A gearmotor stands on four studs across the edge of a conveyor's head. Two studs stand on the head's top; this part carries the outer two, beyond the side wall.

Datum: the wall's outer face, the head's top face, and the plane through the drive shafts. All in mm.
- Studs, M10: 18.5 out from the wall, 65 each side of the plane, with 8 mm spigots welded in from below. Their seat is level with the head's top.
- Below, a bearing box stands 43.5 out. Its top is 70.6 down, with an outer corner rounded to a radius of 6.
- A guard plate lies 43.5 out, with two M6 screws 45 each side of the plane and 41 down.
- Upright plates, 5 thick, stand on the box under both studs.
- When the drive slips, a stud presses down with up to 2,320 N.
- 200 a year.

The part needs a level seat for the studs and an upright face for the guard, so one bend makes both. It is an angle of 3 mm S235, laser-cut and folded, 176 long. This leaves 23 beyond each stud.

The top reaches 43.5 from the wall, level with the head's top. The front then drops in the guard's plane, flush with the bearing box. It is 71.3 high, 0.75 more than the distance to the box's top, so that its lower edge meets the rounded corner, where it is welded.

Two 8.2 holes take the studs' spigots, and two 8.75 holes in the front take clinch nuts for the guard's screws.

The studs stand right over the upright plates, so the load passes through the sheet instead of bending it. Under a 10 mm stud, it meets the plate's edge with 2,320 / (10 x 5) = 46 MPa.

CAD program (CadQuery, mm):

```python
"""Motor shelf."""

import math
import cadquery as cq

PLATE = 3
SHEET = 2
WIDTH, HEIGHT = 597, 191
SIDE_Y = WIDTH / 2 - SHEET  # outer face of a side plate
RAIL_Z = 13
PITCH, HEAD_TEETH = 31.75, 9
ROLLER = 19.05
HEAD_R = PITCH / 2 / math.sin(math.pi / HEAD_TEETH)
RETURN_Z = RAIL_Z + ROLLER / 2
HEAD_Z = RETURN_Z + HEAD_R
BOX_H = 103
BOX_Y = 340
BOX_OUT = BOX_Y - SIDE_Y
SHOULDER_Y = 345
FEET = [(x, y) for y in (-95, -30) for x in (-65, 65)]  # from the shoulder of the output shaft
STUD_HOLE = 8.2
SHELF_L, SHELF_H = 176, HEIGHT - HEAD_Z - BOX_H / 2  # its top above the take-up box
BACKPLATE_SCREWS = [(-45, 81), (45, 81), (-78, 28), (-78, -28)]  # from the head shaft
CLINCH_HOLE = 8.75

drop = SHELF_H + 0.75  # down to the rounded corner of the take-up box
shelf = (
    cq.Workplane("YZ")
    .moveTo(0, 0)
    .lineTo(BOX_OUT - 2 * PLATE, 0)
    .tangentArcPoint((BOX_OUT, -2 * PLATE), relative=False)
    .lineTo(BOX_OUT, -drop)
    .lineTo(BOX_OUT - PLATE, -drop)
    .lineTo(BOX_OUT - PLATE, -2 * PLATE)
    .tangentArcPoint((BOX_OUT - 2 * PLATE, -PLATE), relative=False)
    .lineTo(0, -PLATE)
    .close()
    .extrude(SHELF_L / 2, both=True)
)
shelf = (
    shelf.copyWorkplane(cq.Workplane("XY"))
    .pushPoints([(x, SHOULDER_Y + y - SIDE_Y) for x, y in FEET[2:]])
    .hole(STUD_HOLE, PLATE)
)
shelf = (
    shelf.copyWorkplane(cq.Workplane("XZ", origin=(0, BOX_OUT, 0)))
    .pushPoints([(x, HEAD_Z + z - HEIGHT) for x, z in BACKPLATE_SCREWS[:2]])
    .circle(CLINCH_HOLE / 2)
    .cutBlind(PLATE)
)

result = shelf
```
